Two levers side by side, 40 a year, turn the crank that raises the head of an underwater cleaning robot. Each is fixed to a 60.3 mm cross tube and takes half of an actuator's push, at most 2.2 kN, through a 12 mm pin whose centre lies 227 mm behind and 45 mm above the tube's axis; the push is downward and nearly square to the lever. From there the pin end swings about 20° down and 5° up in fresh water, and it must stay at least 70 mm above the pond floor, which is 171 mm below the tube's axis, while a frame beam comes within 85 mm of that axis, low in front.

All the load lies in the lever's own plane, so a flat plate is enough: 4 mm 316, laser-cut and welded round the tube. Nothing needs folding.

The plate is deepest at the tube, about 87 mm, and narrows toward the pin. The weakest section is near the middle, where it is about 51 mm deep. There the push acts on a 127 mm arm, so 2,200 × 127 / (4 × 51² / 6) gives about 160 MPa, against a proof stress of 205 MPa. This is at the greatest push, so I don't make it slimmer.

About 10 mm of metal stays round the tube's hole for the weld, and 9 mm beside the 12.2 mm pin hole, where the pin bears with 46 MPa. The underside slopes up toward the pin, which leaves about 85 mm over the floor when the lever is right down. The corners have large radii, and the front ends well short of the beam.

The model, in FreeCAD:

```python
"""Crank lever in side view: x points forward and y up. The origin lies on the pond floor, 43 mm behind the cross tube's axis and 171 mm below it."""

import math
import FreeCAD as App
import Part
from FreeCAD import Vector


def toward(angle):
    return Vector(math.cos(math.radians(angle)), math.sin(math.radians(angle)), 0)


WELD_PLAY = 0.3
PLATE = 4
CRANK_PIVOT = Vector(43, 171, 0)
CRANK_TUBE_D = 60.3
ACTUATOR_TOP, ACTUATOR_LEAN, ACTUATOR_L = Vector(-70, 803, 0), 11, 598
ACTUATOR_FOOT = ACTUATOR_TOP + toward(270 - ACTUATOR_LEAN) * ACTUATOR_L
LEVER = [(-192, 245, 16), (-238, 178, 22), (18, 124, 40), (88, 124, 40), (88, 220, 40), (-64, 192, 60), (-160, 214, 20)]
SHOULDER_D = 12


def outline(corners):
    """A closed face through corners (x, y, radius)."""
    points = [Vector(x, y, 0) for x, y, radius in corners]
    arcs = []
    for i, (x, y, radius) in enumerate(corners):
        corner = points[i]
        back = (points[i - 1] - corner).normalize()
        ahead = (points[(i + 1) % len(points)] - corner).normalize()
        inward = (back + ahead).normalize()
        half = back.getAngle(ahead) / 2
        setback = radius / math.tan(half)
        middle = corner + inward * (radius / math.sin(half) - radius)
        arcs.append((corner + back * setback, middle, corner + ahead * setback))
    edges = []
    for arc, following in zip(arcs, arcs[1:] + arcs[:1]):
        edges.append(Part.Arc(*arc).toShape())
        edges.append(Part.LineSegment(arc[2], following[0]).toShape())
    return Part.Face(Part.Wire(edges))


def hole(place, d):
    return Part.makeCylinder(d / 2, PLATE + 2, place - Vector(0, 0, 1))


lever = outline(LEVER).extrude(Vector(0, 0, PLATE))
lever = lever.cut(hole(CRANK_PIVOT, CRANK_TUBE_D + WELD_PLAY))
lever = lever.cut(hole(ACTUATOR_FOOT, SHOULDER_D + 0.2))

result = lever
Part.show(result)
```
